Between a robot's last joint and whatever tool a customer bolts on, this part presents an ISO 9409-1-50-4-M6 face, 45 mm beyond the joint's shoulder. The joint offers a spigot 65 mm across and 10 mm long, with twelve radial M3 threads 3.9 mm from the shoulder, the first at 15°, and a 3 mm pin at 90° that stands out 1.5 mm, 2.5 mm from the shoulder. An 8 mm wide rubber band, seated on 73.6 mm, will hide the screws; the joint beside it is 76 mm across. A 2.5 mm cable arrives through the joint's hollow centre and must end in an 8-pin panel socket with an M8 × 0.5 thread and an 11 mm collar, reachable from the side. The tool weighs up to 5 kg and the joint turns it with up to 36 N·m. Yearly need: 200.

Tool face, recess and spigot bore must run true to one axis, so the flange is turned from 6061-T6 in two set-ups, with the remaining features milled and drilled. It steps from 76 mm at the joint to the standard's 63 mm at the tool.

The end wall is 14 mm thick, less the 6 mm deep, 31.5 mm recess. Four M6 threads are 9.5 mm deep; their drill points end 1 mm short of the room behind. A 20 mm hole joins the recess to that room. A 6 mm reamed hole clocks the tool.

That room, 54 mm across, lets the cable turn toward the side. There the socket's thread opens on a milled flat, 1 mm deep, so its round collar seats fully.

At the joint end, twelve countersunk holes lie 4 mm from the edge, 0.1 mm further than the spigot's threads, so the screws draw the faces together. A 3.05 mm slot takes the pin, so the flange fits one way only. It is tumbled.

The model, in build123d:

```python
"""Tool flange. The joint's shoulder is at z = 0 and the tool face below it, at z = -45; angles count from x, on which the tool's reamed hole lies."""

import math
from collections import namedtuple
from types import SimpleNamespace
from build123d import *

EASE = 0.4  # lead-in on every turned edge
PITCH = {3: 0.5, 4: 0.7, 5: 0.8, 6: 1, 8: 1.25}
CORE = {3: 2.5, 4: 3.3, 5: 4.2, 6: 5, 8: 6.8}
CLEAR = {3: 3.4, 4: 4.5, 5: 5.5, 6: 6.6, 8: 9}
SINK = 2.24  # ISO 10642 head, in diameters
UP = (0, 0, 1)
DOWN = (0, 0, -1)
RIGHT = (1, 0, 0)
LEFT = (-1, 0, 0)
BACK = (0, 1, 0)
SHOULDER_Z, UPPER_ARM, FOREARM, WRIST_OFFSET, FLANGE_REACH = 147, 427, 357, 141, 105
BASE_TURN, ELBOW_BEND, TOOL_TURN = 7, 68, -17
LARGE = SimpleNamespace(
    name="Large", rim=55, lip=57.5, belly=(56, 59.5), crown=51.5, full=2.45, length=144, tee=64, stub=81, blend=63, wrap=78, seam=(130, 90), band=(10, 1.5), panel=(40, 100, 30),
    # everything inside the joint
    wall=4.5, spigot=(96, 12), first=7.5, mouth=110, seam_seal=(95, 6), m=4, count=12, main_r=51, threads=16, out_r=38.5, dish=(56, 6), ledge_d=85,
    spline=(2, 14), spline_d=85, cup_d=62, race=(14, 33), hat=36, nose=24, plate=41, shelf=46, ledge=58,
    boss=(46, 30), seal=(32, 4), bearing="BEARING 6805", ring=(25, 28.8, 37, 7), front=36, rear=79, lip_d=30, wave_spring=(36.5, 32, 0.5, 80),
    stator=(45, 77), stator_d=76, shrink=0.09, gap_d=46, rotor_d=30, carrier_d=84, back=90, shaft_bore=21, flat=0.5,
    tube=(20, 16), tube_seal=(26, 4), tube_bearing="ball bearing 6704, 20 x 27 x 4", tube_ring=(20, 22.6, 27, 4),
    brake=(65, 15), brake_r=28.5, disc_d=50, code=(44, 3), reader=113, pillar_r=36, pillars=(30, 15), notch_r=30, lead=(35.5, 5.5), board=(92, 26), plug_r=38,
    cores=(3, 1.8), way_r=48.5, screws=dict(link=12, reducer=40, output=20, brake=30), torque=(125, 175),
)
SMALL = SimpleNamespace(
    name="Small", rim=38, lip=38, belly=(52, 41), crown=38, full=2.05, length=124, tee=60, stub=56, blend=47, wrap=78, seam=(109, 68), band=(8, 1.2), panel=(30,),
    # everything inside the joint
    wall=4, spigot=(65, 10), first=15, mouth=70, seam_seal=(60, 5), m=3, count=8, main_r=32, threads=8, out_r=22, dish=(32, 4), ledge_d=56,
    spline=(5, 12), spline_d=50, cup_d=35.5, race=(12, 26), hat=28.5, nose=17, plate=32, shelf=36, ledge=45,
    boss=(32, 24), seal=(26, 4), bearing=LARGE.tube_bearing, ring=LARGE.tube_ring, front=30, rear=63, lip_d=24.5, wave_spring=(26.5, 23.5, 0.3, 30),
    stator=(37, 60), stator_d=50, shrink=0.07, gap_d=32, rotor_d=24, carrier_d=55, back=71, shaft_bore=13, flat=0.5,
    tube=(12, 8), tube_seal=(18, 3), tube_bearing="ball bearing 6701, 12 x 18 x 4", tube_ring=(12, 14, 18, 4),
    brake=(42, 12.5), brake_r=18, disc_d=31, code=(28, 2.5), reader=91, pillar_r=24, pillars=(25, 20), notch_r=19, lead=(23, 3.2), board=(64, 17), plug_r=26,
    cores=(2, 1.4), way_r=32.5, screws=dict(link=10, reducer=30, output=16, brake=30), torque=(14, 36),
)
ELBOW = SimpleNamespace(rim=55, lip=55, belly=(50, 57.5), crown=53, full=2.7, length=111, tee=56, stub=70, blend=44, wrap=58, seam=(103.6, 103.6), panel=LARGE.panel, wall=4.5, pillar_r=34, port=56, end_wall=8)
LINK_SCREWS = 12
CLOCK_SLOT = (3.05, 2.8, 4.5)
TOOL_BODY, TOOL_ROOM, TOOL_SOCKET_Z, SOCKET_FLAT = 35, (54, 31), -24, (14, 16, 1)  # the socket stands on a flat: height, width and depth
SEAM, TOOL_SEAM_Z = (0.6, 0.3), -14  # width and depth of the fine groove round the flange, and its place
ISO_D, ISO_PCD, ISO_PILOT, ISO_DOWEL = 63, 50, (31.5, 6), 6  # ISO 9409-1-50-4-M6
SOCKET_PITCH = 0.5
DECK_Z = 740
ARM_Y = 300
ARM_PLATE = (218, 238, 15)


def polar(r, angle):
    return r * math.cos(math.radians(angle)), r * math.sin(math.radians(angle))


def around(r, count, first=0):
    return [polar(r, first + 360 * k / count) for k in range(count)]


def corners(w, h):
    return [(x * w / 2, y * h / 2) for x, y in ((1, 1), (-1, 1), (-1, -1), (1, -1))]


def outline(points, radius=0):
    """A face inside the points (u, v) or (u, v, corner radius)."""
    marks = []
    for a, b, c in zip(points[-1:] + points[:-1], points, points[1:] + points[:1]):
        r, tip = b[2] if len(b) > 2 else radius, Vector(*b[:2])
        u, v = (Vector(*a[:2]) - tip).normalized(), (Vector(*c[:2]) - tip).normalized()
        half = math.radians(u.get_angle(v)) / 2
        reach = r / math.tan(half)
        marks.append((tip + u * reach, tip + (u + v).normalized() * (r / math.sin(half) - r), tip + v * reach) if r else (tip, tip))
    edges = []
    for mark, following in zip(marks, marks[1:] + marks[:1]):
        if len(mark) == 3:
            edges.append(Edge.make_three_point_arc(*mark))
        if (following[0] - mark[-1]).length > 1e-6:
            edges.append(Edge.make_line(mark[-1], following[0]))
    face = Face(Wire(edges))
    return face if face.normal_at().Z > 0 else -face


def window(x, y, w, h, r=0):
    return Pos(x, y) * outline(corners(w, h), r)


def eased(profile, size=EASE):
    """A turned profile (r, z), anticlockwise, with its outer corners chamfered."""
    out = []
    for a, b, c in zip(profile[-1:] + profile[:-1], profile, profile[1:] + profile[:1]):
        u, v = Vector(*a) - Vector(*b), Vector(*c) - Vector(*b)
        if b[0] > 0 and u.cross(v).Z < 0 and abs(u.normalized().dot(v.normalized())) < 0.1:
            cut = min(size, 0.4 * u.length, 0.4 * v.length)
            out += [(b[0] + w.normalized().X * cut, b[1] + w.normalized().Y * cut) for w in (u, v)]
        else:
            out.append(b)
    return out


def steps(outside, inside=()):
    """A turned profile from (diameter, from z, to z) steps, each list rising."""
    out = [(d / 2, z) for d, *ends in outside for z in ends]
    return out + ([(d / 2, z) for d, *ends in inside for z in ends][::-1] or [(0, out[-1][1]), (0, out[0][1])])


def section(profile):
    """The half section of a round piece, ready to revolve about z."""
    return Plane.XZ * outline(profile)


Drilling = namedtuple("Drilling", "at along d depth kind blind sink bore fine", defaults=("clear", False, 0, None, None))


def holes(points, z, d, depth, along=DOWN, **more):
    return [Drilling((x, y, z), along, d, depth, **more) for x, y in points]


def moved(drillings, frame):
    return [h._replace(at=tuple(frame.from_local_coords(h.at)), along=tuple(frame.from_local_coords(h.along) - frame.origin)) for h in drillings]


def pitch_of(hole):
    return hole.fine or PITCH.get(hole.d, 1)


def drilled_depth(hole):
    """A blind thread is drilled two pitches further, a blind reamed hole 1 mm."""
    return hole.depth + hole.blind * {"tapped": 2 * pitch_of(hole), "reamed": 1}.get(hole.kind, 0)


def pilot_d(hole):
    return {"tapped": hole.d - hole.fine if hole.fine else CORE.get(hole.d), "reamed": hole.d - (0.2 if hole.d > 3 else 0.1)}.get(hole.kind, hole.d)


def drill(drillings):
    """Cuts the holes from the piece that is being built."""
    cutters = []
    for h in drillings:
        r, core, deep = h.d / 2, pilot_d(h) / 2, drilled_depth(h)
        mouth = [(h.bore[0] / 2, -1), (h.bore[0] / 2, h.bore[1]), (r, h.bore[1])] if h.bore else [(h.sink / 2 + 1, -1), (r, h.sink / 2 - r)] if h.sink else [(r, -1)]
        end = [(core, h.depth), (core, deep)] * (deep > h.depth) + [(0, deep + core * math.tan(math.radians(31)))] if h.blind else [(0, h.depth)]
        cutters.append(Plane(h.at, z_dir=h.along) * Solid.revolve(section([(0, -1), *mouth, (r, h.depth), *end]), 360, Axis.Z))
    add(cutters, mode=Mode.SUBTRACT)


def stub_plane(s):
    return Plane((s.stub, 0, s.tee), x_dir=UP, z_dir=RIGHT)


def band_seat(s):
    return s.rim - s.band[1]


def radial(s, r, z, d, depth, **more):
    return [Drilling((r * c, r * n, z - s.band[0] / 2), (-c, -n, 0), d, depth, **more) for c, n in around(1, LINK_SCREWS, s.first)]


def socket_holes(s, z=0):
    return radial(s, band_seat(s), z, CLEAR[s.m], band_seat(s) - s.spigot[0] / 2 + 1, sink=SINK * s.m)


def clock_turn(s):
    """The pin that lets a spigot enter one way only stands midway between two screws."""
    return s.first + 2.5 * 360 / LINK_SCREWS


def clock_slot(s):
    width, deep, _ = CLOCK_SLOT
    return Rot(0, 0, clock_turn(s)) * window(s.spigot[0] / 2 + deep - 8, 0, 16, width, 1.25)


ELBOW_MOUTH = Plane((0, 0, 0), x_dir=RIGHT, z_dir=DOWN)
FOOT_MOUTH = Plane.XY.offset(SHOULDER_Z - LARGE.tee)
TOOL_FACE = SMALL.tee - FLANGE_REACH
TOOL_SOCKET = Plane((SOCKET_FLAT[2] - SMALL.rim, 0, TOOL_SOCKET_Z), x_dir=DOWN, z_dir=LEFT)


def tool_flange_profile():
    s, (pilot, deep) = SMALL, ISO_PILOT
    seat, floor = -s.spigot[1] - 0.5, -TOOL_ROOM[1]
    outside = [(ISO_D, TOOL_FACE, -TOOL_BODY), (2 * s.rim, -TOOL_BODY, -s.band[0]), (2 * band_seat(s), -s.band[0], 0)]
    inside = [(pilot, TOOL_FACE, TOOL_FACE + deep), (20, TOOL_FACE + deep, floor), (TOOL_ROOM[0], floor, seat), (s.spigot[0], seat, 0)]
    return eased(steps(outside, inside))


def iso_circle():
    return around(ISO_PCD / 2, 4, 45)


def tool_flange_holes():
    face = holes(iso_circle(), TOOL_FACE, 6, 9.5, UP, kind="tapped", blind=True) + holes([(ISO_PCD / 2, 0)], TOOL_FACE, ISO_DOWEL, 7, UP, kind="reamed", blind=True)
    return face + moved(holes([(0, 0)], 0, 8, SMALL.rim - TOOL_ROOM[0] / 2, kind="tapped", fine=SOCKET_PITCH), TOOL_SOCKET) + socket_holes(SMALL)


def socket_flat():
    return TOOL_SOCKET * window(0, 0, *SOCKET_FLAT[:2], 3.5)


def at(origin, x_dir=RIGHT, z_dir=UP):
    return Plane(origin, x_dir=x_dir, z_dir=z_dir).location


FOOT_AT = Pos(0, ARM_Y, DECK_Z + ARM_PLATE[2])
ARM = FOOT_AT * Rot(0, 0, BASE_TURN)
ELBOW_AT = Vector(-LARGE.stub, 0, SHOULDER_Z + UPPER_ARM)
FORWARD = Vector(0, -math.sin(math.radians(ELBOW_BEND)), math.cos(math.radians(ELBOW_BEND)))
WRIST_AT = Vector(-WRIST_OFFSET, 0, ELBOW_AT.Z) + FORWARD * FOREARM
LARGE.joints = [ARM * at((0, 0, SHOULDER_Z - LARGE.tee), LEFT, UP), ARM * at((-LARGE.stub, 0, SHOULDER_Z), UP, LEFT), ARM * at(ELBOW_AT, DOWN, LEFT)]
SMALL.joints = [
    ARM * at(WRIST_AT + Vector(SMALL.stub, 0, 0), -FORWARD, RIGHT),
    ARM * at(WRIST_AT - Vector(0, SMALL.tee, 0), RIGHT, BACK),
    ARM * at(WRIST_AT - Vector(0, SMALL.tee + SMALL.stub, SMALL.tee), BACK, UP),
]
ELBOW.joints = [ARM * at(ELBOW_AT, FORWARD, RIGHT)]
TOOL_FLANGE = SMALL.joints[2] * Rot(0, 0, TOOL_TURN - 90)
LARGE.sockets = [FOOT_AT * FOOT_MOUTH.location, LARGE.joints[0] * stub_plane(LARGE).location, ELBOW.joints[0] * ELBOW_MOUTH.location, *(j * stub_plane(LARGE).location for j in LARGE.joints[1:])]
SMALL.sockets = [*(j * stub_plane(SMALL).location for j in SMALL.joints[1:]), TOOL_FLANGE, SMALL.joints[0] * stub_plane(SMALL).location, ELBOW.joints[0] * stub_plane(ELBOW).location]
LARGE.outputs, SMALL.outputs = LARGE.sockets[:3], SMALL.sockets[:3]

with BuildPart() as flange:
    revolve(section(tool_flange_profile()))
    revolve(Plane.XZ * window(SMALL.rim, TOOL_SEAM_Z, 2 * SEAM[1], SEAM[0]), mode=Mode.SUBTRACT)
    extrude(socket_flat(), 2 * SOCKET_FLAT[2], dir=LEFT, mode=Mode.SUBTRACT)
    extrude(clock_slot(SMALL), -CLOCK_SLOT[2], mode=Mode.SUBTRACT)
    drill(tool_flange_holes())

result = flange.part
```
